At the end of each drone arm this housing joins motor, speed controller and tube. From the rotor's axis at the tube's level, the 40 mm tube ends 50 mm inward, and a lower clamp half grips it from 50 to 104 mm with M4 threads at 61 and 95 mm, 28 mm to each side. The motor's 54 mm flange sits 11 mm up on four M4 screws on a 39 mm circle, with a 21.5 mm clearance at its centre, and its 88 mm bell spins from 14.5 mm up. Below, a cover closes the housing 17 mm down with M3 screws on a 77 mm circle; on it stands the controller, 54 x 48 mm and 22 mm high. The cable's 21 x 10.5 mm plug passes out into the tube through a 23.5 mm hole, which a grommet then closes, and motor leads need an 11 mm hole 33.5 mm out. Thrust reaches 147 N and torque 6.5 N m, in spray; 6,000 a year.

One piece has to be a closed cup and a tube clamp at once, 6,000 times a year, and that suits die casting. A380 fills thin walls well, and paint protects it from spray.

The cup opens downward, so water that gets in runs down to the cover. Its walls grow with the draft from 2.2 mm at the rim to 3.3 mm at the deck, and 25.5 mm from cover to deck leave 3.5 mm over the controller, and 1.3 mm under the motor screws, whose button heads are 2.2 mm high. The deck's top is 12 mm up, 2.5 mm under the spinning bell. The closest point is the clamp's end, which rises beside the bell 1.9 mm away. A milled recess, 54.04 mm wide and 1 mm deep, centres the motor.

Toward the arm the casting becomes the upper half of the clamp, with a 3 mm wall and 5 mm ears. Thrust bends it with 147 N x 50 mm = 7.4 N m where the tube ends. Over the 1 mm from there to the cup only the clamp's arch and ears carry this: their section modulus is about 1,350 mm3, which gives 5.5 MPa, and A380 yields near 160 MPa. Then the neck takes over, as wide as the saddle and the full depth of the cup.

The outside drafts 1.5 degrees both ways from a parting at the tube's level. So do the ears' two ends beside the cup: though only 5 mm high, they would drag in the die if they stood square to the parting, so they lean back by 0.13 mm. Holes are drilled afterwards.

The part in CadQuery (millimetres):

```python
"""Pod. A cup, open below, that houses the speed controller, with the upper half of the 40 mm tube clamp. The stator carrier is bedded on its deck in sealant."""

import math
import cadquery as cq

PITCH = {3: 0.5, 4: 0.7, 5: 0.8, 6: 1.0}
CLEAR = {3: 3.4, 4: 4.5, 5: 5.5, 6: 6.6}
TUBE_D = 40
POD_D, POD_TOP, POD_DECK, POD_BOTTOM, POD_WALL, POD_DRAFT = 88, 12, 8.5, -17, 2.5, 1.5
POD_NECK = -49
SADDLE_END = -104
SADDLE_WALL = 3
SADDLE_EAR = (33, 5)
SADDLE_SCREWS = [(x, y) for x in (-95, -61) for y in (-28, 28)]
POD_SEAM = (0.6, 1.6)
COVER_PCD = 77
COVER_BOSS = 6.4
LOOM_HOLE = 23.5
LOOM_Z = -3.75
PHASE_R = 33.5
PHASE_ANGLE = 110
PHASE_D = 11
CARRIER_Z, CARRIER_FLANGE, CARRIER_PCD, CARRIER_LIP = (11, 16, 36), 54, 39, 21.5


def polar(r, degrees):
    return r * math.cos(math.radians(degrees)), r * math.sin(math.radians(degrees))


def ring(r, count, first=0):
    return [polar(r, first + 360 * k / count) for k in range(count)]


def rods(points, z, d, length):
    return cq.Workplane("XY", origin=(0, 0, z)).pushPoints(points).circle(d / 2).extrude(length)


COVER_SCREWS, CARRIER_SCREWS = ring(COVER_PCD / 2, 4, 45), ring(CARRIER_PCD / 2, 4, 45)
SADDLE_R = TUBE_D / 2 + SADDLE_WALL
PHASE_AT = polar(PHASE_R, PHASE_ANGLE)


def pod_plan(z, inset):
    """The pod's round body with the neck toward the arm."""
    corner = 2
    r, half, end = POD_D / 2 - inset, SADDLE_R - inset, POD_NECK + inset
    # the fillet between the neck's side and the round body
    neck_x = -math.sqrt((r + corner) ** 2 - (half + corner) ** 2)
    body_x, body_y = neck_x * r / (r + corner), (half + corner) * r / (r + corner)
    return (
        cq.Workplane("XY", origin=(0, 0, z))
        .moveTo(end, half - corner)
        .lineTo(end, corner - half)
        .tangentArcPoint((end + corner, -half), relative=False)
        .lineTo(neck_x, -half)
        .tangentArcPoint((body_x, -body_y), relative=False)
        .threePointArc((r, 0), (body_x, body_y))
        .tangentArcPoint((neck_x, half), relative=False)
        .lineTo(end + corner, half)
        .tangentArcPoint((end, half - corner), relative=False)
        .close()
        .val()
    )


def boss_plan(z, inset):
    """A cover screw's boss, running out into the wall."""
    x, r = COVER_PCD / 2, COVER_BOSS / 2 + 0.3 - inset
    end = x + 12 - inset
    return (
        cq.Workplane("XY", origin=(0, 0, z))
        .moveTo(x, -r)
        .lineTo(end, -r)
        .lineTo(end, r)
        .lineTo(x, r)
        .threePointArc((x - r, 0), (x, -r))
        .close()
        .val()
    )


def loft(*wires):
    return cq.Workplane(obj=cq.Solid.makeLoft(list(wires), True))


def pod_lean(z):
    return abs(z) * math.tan(math.radians(POD_DRAFT))


POD_SEAT_D = CARRIER_FLANGE + 0.04

low = pod_lean(POD_BOTTOM)
body = loft(pod_plan(0, 0), pod_plan(POD_TOP, pod_lean(POD_TOP))).union(
    loft(pod_plan(0, 0), pod_plan(POD_BOTTOM, low))
)

# a seam round the parting
seam = (
    cq.Workplane("XZ")
    .polyline([(POD_D / 2 - 0.5, -POD_SEAM[1]), (POD_D / 2 + POD_SEAM[0], 0), (POD_D / 2 - 0.5, POD_SEAM[1])])
    .close()
    .revolve(360, (0, 0, 0), (0, 1, 0))
)
body = body.union(seam)

# the saddle, drafted before it joins the cup
ear_y, ear_z = SADDLE_EAR
arch_y = math.sqrt(SADDLE_R**2 - ear_z**2)
saddle_in = POD_NECK + 3.5
saddle = (
    cq.Workplane("YZ", origin=(SADDLE_END, 0, 0))
    .moveTo(-ear_y, 0)
    .lineTo(ear_y, 0)
    .lineTo(ear_y - 0.3, ear_z)
    .lineTo(arch_y, ear_z)
    .threePointArc((0, SADDLE_R), (-arch_y, ear_z))
    .lineTo(0.3 - ear_y, ear_z)
    .close()
    .extrude(saddle_in - SADDLE_END)
)
# draft on both ends of the saddle and its ears
lean = pod_lean(SADDLE_R + 1)
drafted = (
    cq.Workplane("XZ")
    .polyline([(SADDLE_END, 0), (saddle_in, 0), (saddle_in - lean, SADDLE_R + 1), (SADDLE_END + lean, SADDLE_R + 1)])
    .close()
    .extrude(40, both=True)
)
body = body.union(saddle.intersect(drafted))

# the tube's seat, up to the drafted face of the neck
neck_face = (
    cq.Workplane("XZ")
    .polyline([(POD_NECK, -25), (POD_NECK, 0), (POD_NECK - 0.6, 25), (POD_NECK + 5, 25), (POD_NECK + 5, -25)])
    .close()
    .extrude(30, both=True)
)
tube = (
    cq.Workplane("YZ", origin=(SADDLE_END - 1, 0, 0))
    .circle(TUBE_D / 2)
    .extrude(POD_NECK - SADDLE_END + 2)
    .cut(neck_face)
)
body = body.cut(tube)

room = loft(pod_plan(POD_BOTTOM, low + POD_WALL - 0.3), pod_plan(POD_DECK, low + POD_WALL + 0.6))
# bosses for the cover's screws, tied to the wall
boss = loft(
    boss_plan(POD_DECK, 0),
    boss_plan(POD_BOTTOM, (POD_DECK - POD_BOTTOM) * math.tan(math.radians(1))),
)
for angle in range(45, 360, 90):
    room = room.cut(boss.rotate((0, 0, 0), (0, 0, 1), angle))
room = room.edges(">Z").fillet(0.8)
body = body.cut(room)

# machined holes and the carrier's seat
body = (
    body.cut(rods(SADDLE_SCREWS, 0, CLEAR[4], SADDLE_EAR[1] + 1))
    .cut(rods([(0, 0)], CARRIER_Z[0], POD_SEAT_D, 2))
    .cut(rods([(0, 0)], POD_DECK, CARRIER_LIP, 5))
    .cut(rods([PHASE_AT], POD_DECK, PHASE_D, 5))
    .cut(rods(CARRIER_SCREWS, POD_DECK, CLEAR[4], 5))
)

loom_r = LOOM_HOLE / 2
loom = (
    cq.Workplane("XZ", origin=(POD_NECK - 1, 0, LOOM_Z))
    .polyline([(0, 0), (5, 0), (5 + 0.6 * loom_r, 0), (5, loom_r), (0, loom_r)][0:1]
              + [(5 + 0.6 * loom_r, 0), (5, loom_r), (0, loom_r)])
    .close()
    .revolve(360, (0, 0, 0), (1, 0, 0))
)
body = body.cut(loom)

# A tapped hole is plain at its major diameter, with three pitches of pilot under it.
r, depth = 3 / 2, 7
core, end = r - PITCH[3] / 2, depth + 3 * PITCH[3]
tapped = (
    cq.Workplane("XZ")
    .polyline([(0, 0), (r, 0), (r, depth), (core, depth), (core, end), (0, end + 0.6 * core)])
    .close()
    .revolve(360, (0, 0, 0), (0, 1, 0))
)
for x, y in COVER_SCREWS:
    body = body.cut(tapped.translate((x, y, POD_BOTTOM)))

result = body
```
